- Closes the open, ribbed inner side of a hip plate and gives a foam pad a flat bed against the wearer's hip.
- Datum: the hip axis on the plate's flat inner face. Forward and rearward run along the belt, which falls 18° to the front; up is square to it.
- The plate's rim is about 34.5 mm in radius round the axis. At the rear, from 34° below the belt's direction, it leaves the circle and runs straight up and rearward; 8 mm above the axis it is about 47 mm behind it. Its ribs and bosses end level with the rim, and one rib runs out to this straight part, close under the cover's rear corner.
- The cover is glued to rim, ribs and bosses.
- A belt wing lies on the same face; its lower edge is 10 to 12 mm above the axis.
- The foam pad is glued to the cover, has a radius of 28 mm and ends 8 mm above the axis. It has the same notch for the key as the cover.
- A hex key for an M3 screw enters the plate 15.9 mm forward of the axis and 7.9 mm above it, through a 3.5 mm hole.
- The hip presses on it through the pad; sweat reaches it.
- One design for left and right, 4,000 a year.

Only a flat sheet is needed, since rim and ribs already end in one plane. I take 1 mm polycarbonate, which is tough and unharmed by sweat, and cut it on a steel-rule die. A mould would gain nothing on a flat piece.

The outline is a disc of 34 mm radius, so below and in front it rests on the plate's rim without standing past it. It is cut off straight 8 mm above the axis, level with the pad, and stays clear of the belt wing. At the rear the rim runs straight out from the circle. A plain disc would end 12 mm short of it on the top edge and leave a wedge of the ribbed side open. So the outline follows the rim there, in a straight line from the disc to a corner 46.6 mm behind the axis on the top edge. The ribs hold the sheet up between axis and rim, so it can stay thin.

The key's path falls almost on the straight edge. There the 4 mm hole becomes a half-round notch, and the screw can be reached with the cover in place. The sheet has no front or back, so the same cut piece is turned over for the other hip.

CAD program (OpenSCAD, mm):

```openscad
// Hip cover. The origin is on the hip axis in the middle of the sheet's thickness, 0.5 mm from the plate's face; x points rearward along the belt, y up.

$fn = 96;
eps = 0.01;

LEAN = 3;  // modules lean out and back; the belt falls to the front
RAKE = 18;
BELT_SLOPE = 18;
HOUSING_SCREWS = [[-17.5, -3], [-2, 80]];
KEY_HOLE = 3.2;
HIP_PAD_TOP = 8;
HIP_COVER_R = 34;  // under the pad, on the hip plate's rim and ribs
HIP_COVER_T = 1;
RIM_TURN = 34.3;  // this far below the belt's direction, the plate's rim leaves its circle and runs straight up and rearward

function turned(p, a) = [p.x * cos(a) - p.y * sin(a), p.x * sin(a) + p.y * cos(a)];

// A point of the hip plate's inner face, as (y, z) of the waist, from the hip axis.
function in_waist(p) =
    let (raked = turned(p, -RAKE))
    turned([raked.x, raked.y / cos(LEAN)], -BELT_SLOPE);

PAD_HOLE = in_waist(HOUSING_SCREWS[0]);
PAD_HOLE_D = KEY_HOLE + 0.8;  // the key passes
r = HIP_COVER_R;
thick = HIP_COVER_T;
front = 180 - asin(HIP_PAD_TOP / r);  // the rim's arc, from the top edge
turn = 360 - RIM_TURN;  // to the straight rim
rear = [(r + HIP_PAD_TOP * sin(RIM_TURN)) / cos(RIM_TURN), HIP_PAD_TOP];  // the corner on the rim, 46.6 behind the axis

module outline() {
    polygon(concat(
        [for (i = [0:$fn]) let (a = front + (turn - front) * i / $fn) r * [cos(a), sin(a)]],
        [rear]  // along the straight rim, and back along the top edge
    ));
}

difference() {
    linear_extrude(thick, center = true)
        outline();
    translate([PAD_HOLE.x, PAD_HOLE.y, 0])
        cylinder(d = PAD_HOLE_D, h = thick + 2 * eps, center = true);
}
```
